A vacuum flange of 304 stainless steel carries a USB socket on its air side. This part surrounds the socket and the epoxy seal behind it, and holds the cover at the end. Distances are from the flange's flat back.

- At 0: a spigot 22.5 mm across and 1 mm high for centring. The flat back reaches 40 mm diameter; the clamp needs everything beyond.
- From 1 to 7 mm: liquid epoxy is cast against the inside. It must later slide free of this part as it shrinks.
- At 15 mm: the socket's mouth, which nothing may overhang.
- Cover: a steel disc 24 mm across and 1 mm thick, outer face at 14.6 mm, with a 0.2 mm shim of the same diameter under it. Both go in last, from outside, and must stay clamped for good, in electrical contact with the body.
- A tugged cable puts 42 N sideways on the cover.
- The joint to the flange is outside the vacuum. 500 a year.

A plain tube does the job. I take 25.4 mm stock in 304, the flange's own steel, so that it welds to the flange's back. Only the inside and the ends need turning.

The bore is 22.6 mm, which fits the spigot and stays smooth and straight. Epoxy bonds even to smooth steel, so the bore also gets a release film before the epoxy is cast, with none on the flange. Then the epoxy can slide. That leaves a 1.4 mm wall. The 42 N tug, 14.1 mm from the flange, bends it with 42 × 14.1 / 600 mm³ = 1 MPa.

At the free end a 24.2 mm counterbore leaves a ledge 0.8 mm wide for the shim and cover. The rim outside it is 0.6 mm thick. It first stands straight up and is then rolled inwards into a bead 0.5 mm wide and 0.4 mm high. This clamps the stack without screws and ends level with the socket's mouth.

A 0.2 mm chamfer inside the foot clears the root of the spigot, so the tube sits flat for welding.

The model, in build123d:

```python
"""Housing. Tube that guards the seal and the air socket. Until it is rolled, the bead's metal stands straight up.

z = 0 is the free end, level with the socket's mouth; the flange's flat back is at z = 15.
"""

from build123d import *

FLANGE_T = 5
EDGE = 0.2  # edge break
FACE_Z = 20  # sealing face
AIR_BOSS_D, HOUSING_L = 25.4, FACE_Z - FLANGE_T
AIR_BORE = 22.6
CAP_SEAT_D, CAP_T = 24.2, 1
BEAD_W, BEAD_H = 0.5, 0.4  # the rim, rolled over the cap
EARTH_T = 0.2
EARTH_Z = BEAD_H + CAP_T
LEDGE_Z = EARTH_Z + EARTH_T
UP = (Align.CENTER, Align.CENTER, Align.MIN)
DOWN = (Align.CENTER, Align.CENTER, Align.MAX)
rolled = True

seat = CAP_SEAT_D / 2
end = 0 if rolled else -BEAD_W * BEAD_H / (AIR_BOSS_D / 2 - seat)
with BuildPart() as housing:
    with Locations((0, 0, end)):
        Cylinder(AIR_BOSS_D / 2, HOUSING_L - end, align=UP)
    chamfer(housing.edges().sort_by(Axis.Z)[0], EDGE)
    Cylinder(AIR_BORE / 2, HOUSING_L, align=UP, mode=Mode.SUBTRACT)
    with Locations((0, 0, LEDGE_Z)):
        Cylinder(seat, LEDGE_Z - BEAD_H, align=DOWN, mode=Mode.SUBTRACT)
        Cylinder(seat - BEAD_W if rolled else seat, LEDGE_Z - end, align=DOWN, mode=Mode.SUBTRACT)
    chamfer(housing.edges().group_by(Axis.Z)[-1].sort_by(SortBy.RADIUS)[0], EDGE)  # clears the spigot's root

result = housing.part
```
